The camera head of an inspection robot needs its body. It holds gas at up to 5 kPa in rain and salt, and rides at the end of a long arm, so every gram counts.

Origin: pan axis, at the underside.
- Pan actuator: 46 mm across, 42 high, stands inside on the floor. Its 30 mm output passes down through the floor; four M3 threads on 39 mm face down.
- Front frame with window: at y = -54, upright. Behind it come two cameras, the larger 46 × 44 × 85 mm, mounted within a 100 × 96 mm field.
- Rear plate with connectors: at y = 93.
- Sun hood, 120 mm wide: above the front, rising forward at 18 degrees.

The body may fill 135 × 135 mm seen from the front. A 0.5 kg probe may hang on the front frame. It must allow a leak test. Number: 20 a year.

Front and rear both need flat sealing faces, and the floor must hold the actuator square. A box milled from one 6061-T6 block gives all three without a weld that could leak.

It is 120 × 116 × 147 mm and hollowed from both ends. The rear pocket leaves 5 mm walls and runs 117 mm deep, just past the actuator, so that stands on a 5 mm floor. The front 30 mm keep walls of 10 mm, for an O-ring groove and twenty M3 threads side by side. The body weighs about (120×116×147 − 110×106×117 − 100×96×30) mm³ × 2.7 g/cm³ = 1.1 kg.

The rear groove turns its corners at 15 mm radius, which leaves room outside it for four M3 screws. Two 9 mm ears, sloped at 18 degrees, carry the hood on blind threads, so nothing pierces the room. A small M3 port in the side takes the leak tester's gauge.

The model, in FreeCAD:

```python
"""Head box."""

import FreeCAD as App
import Part
from FreeCAD import Vector
import math

PITCH = {3: 0.5, 4: 0.7, 5: 0.8, 6: 1.0, 8: 1.25, 16: 1.5}  # M16 is the gland thread, EN 60423
CLEAR = {3: 3.4, 4: 4.5, 5: 5.5, 6: 6.6, 8: 9}
SUNK_HEAD = 2.24  # ISO 10642 head, in diameters
GROOVE = {1.5: (2, 1.15), 3: (4, 2.3)}  # width and depth by O-ring cord: 23% squeeze, 77% fill
ACTUATOR_D = 46
ACTUATOR_PCD = 39
OUTPUT_D = 30
HEAD_W, HEAD_H, HEAD_FRONT, HEAD_BACK, HEAD_WALL = 120, 116, -54, 93, 5
HEAD_GLASS = (102, 98)
EAR_L = 46
EAR_W = 9
EAR_SLOPE = 18
FLIP = App.Placement(Vector(), App.Rotation(Vector(1, 0, 0), 180))
DIAGONALS = (45, 135, 225, 315)


def facing(origin, normal, x_dir):
    """A place whose z points out of a face."""
    return App.Placement(origin, App.Rotation(x_dir, normal.cross(x_dir), normal, "ZXY"))


def circle_of(pcd, angles, under=False):
    """Places on a bolt circle."""
    places = []
    for a in angles:
        turn = App.Rotation(Vector(0, 0, 1), a)
        place = App.Placement(turn.multVec(Vector(pcd / 2, 0, 0)), turn)
        places.append(place * FLIP if under else place)
    return places


def spots(points):
    return [App.Placement(Vector(x, y, 0), App.Rotation()) for x, y in points]


def within(frame, places):
    return [frame * place for place in places]


def corners(width, length):
    return [(x * width / 2, y * length / 2) for x in (-1, 1) for y in (-1, 1)]


def border(width, length, across, along):
    """A row of screws on each side of a rectangle, with none in the corners."""
    return ([(width * ((k + 0.5) / across - 0.5), y * length / 2) for y in (-1, 1) for k in range(across)]
            + [(x * width / 2, length * ((k + 0.5) / along - 0.5)) for x in (-1, 1) for k in range(along)])


def placed(tool, places):
    return [tool.transformed(place.toMatrix()) for place in places]


def drill(places, d, depth):
    return placed(Part.makeCylinder(d / 2, depth + 0.5, Vector(0, 0, -depth)), places)


def tap(places, m, depth):
    """Blind tapped holes, drilled three pitches deeper."""
    core, end = (m - PITCH[m]) / 2, depth + 3 * PITCH[m]
    tip = core / math.tan(math.radians(59))
    thread = Part.makeCylinder(m / 2, depth + 0.5, Vector(0, 0, -depth))
    bore = Part.makeCylinder(core, end - depth, Vector(0, 0, -end))
    point = Part.makeCone(0, core, tip, Vector(0, 0, -end - tip))
    return placed(thread.fuse([bore, point]), places)


def countersink(places, m, depth, over=0.2):
    head, hole = SUNK_HEAD * m / 2, CLEAR[m] / 2
    sink = Part.makeCone(hole, head + over, head - hole + over, Vector(0, 0, hole - head))
    shank = Part.makeCylinder(hole, depth + hole - head, Vector(0, 0, -depth))
    return placed(sink.fuse(shank), places)


def slab(width, length, radius, z0, z1, at):
    """A rectangle with round corners, from z0 to z1."""
    solid = Part.makeBox(width, length, z1 - z0, Vector(-width / 2, -length / 2, z0))
    if radius:
        solid = solid.makeFillet(radius, [e for e in solid.Edges if e.BoundBox.ZLength > 0.5])
    return solid.transformed(at.toMatrix())


def seal_groove(at, width, length, radius, cord):
    """An O-ring's groove in a face, about its middle line."""
    wide, deep = GROOVE[cord]
    outer = slab(width + wide, length + wide, radius + wide / 2, -deep, 0, at)
    inner = slab(width - wide, length - wide, radius - wide / 2, -deep, 0, at)
    return outer.cut(inner)


FACE_SEALS = {  # width, length and corner radius of the middle line, and the cord
    "Head front": (HEAD_W - 15, HEAD_H - 15, 4.5, 1.5),
    "Head back": (HEAD_W - 6, HEAD_H - 6, 15, 1.5),
}
HEAD_FACE = facing(Vector(0, HEAD_FRONT, HEAD_H / 2), Vector(0, -1, 0), Vector(1, 0, 0))
HEAD_REAR = facing(Vector(0, HEAD_BACK, HEAD_H / 2), Vector(0, 1, 0), Vector(-1, 0, 0))
HEAD_SCREWS = border(HEAD_W - 9, HEAD_H - 9, 5, 5)
HEAD_BACK_SCREWS = corners(HEAD_W - 9, HEAD_H - 9)
HEAD_TEST_PORT = facing(Vector(-HEAD_W / 2, 14, 54), Vector(-1, 0, 0), Vector(0, 1, 0))  # for the gauge of the leak test; a screw closes it
EAR_TOP = App.Placement(Vector(0, HEAD_FRONT + EAR_L, HEAD_H), App.Rotation(Vector(1, 0, 0), -EAR_SLOPE))  # the ears' slope, rising along -y
HOOD_SCREWS = [(x * (HEAD_W - EAR_W) / 2, y) for x in (-1, 1) for y in (-26, -42)]

length = HEAD_BACK - HEAD_FRONT
box = slab(HEAD_W, HEAD_H, 0, -length, 0, HEAD_FACE)
ears = []
for x in (-HEAD_W / 2, HEAD_W / 2 - EAR_W):
    outline = Part.makePolygon([
        Vector(x, HEAD_FRONT, HEAD_H),
        Vector(x, HEAD_FRONT + EAR_L, HEAD_H),
        Vector(x, HEAD_FRONT, HEAD_H + EAR_L * math.tan(math.radians(EAR_SLOPE))),
        Vector(x, HEAD_FRONT, HEAD_H),
    ])
    ears.append(Part.Face(outline).extrude(Vector(EAR_W, 0, 0)))
box = box.fuse(ears).removeSplitter()
box = box.cut(slab(HEAD_GLASS[0] - 2, HEAD_GLASS[1] - 2, 11, -length, 0, HEAD_FACE))
box = box.cut(slab(HEAD_W - 2 * HEAD_WALL, HEAD_H - 2 * HEAD_WALL, 13, -HEAD_BACK - ACTUATOR_D / 2 - 1, 0, HEAD_REAR))
box = box.cut(tap(within(HEAD_FACE, spots(HEAD_SCREWS)) + within(HEAD_REAR, spots(HEAD_BACK_SCREWS)), 3, 7))
box = box.cut(seal_groove(HEAD_FACE, *FACE_SEALS["Head front"]))
box = box.cut(seal_groove(HEAD_REAR, *FACE_SEALS["Head back"]))
box = box.cut(tap(within(EAR_TOP, spots(HOOD_SCREWS)), 3, 5))
box = box.cut(drill([FLIP], OUTPUT_D + 0.5, HEAD_WALL))
box = box.cut(drill([HEAD_TEST_PORT], 3, HEAD_WALL))
box = box.cut(countersink(circle_of(ACTUATOR_PCD, DIAGONALS, under=True), 3, HEAD_WALL))

result = box
Part.show(result)
```
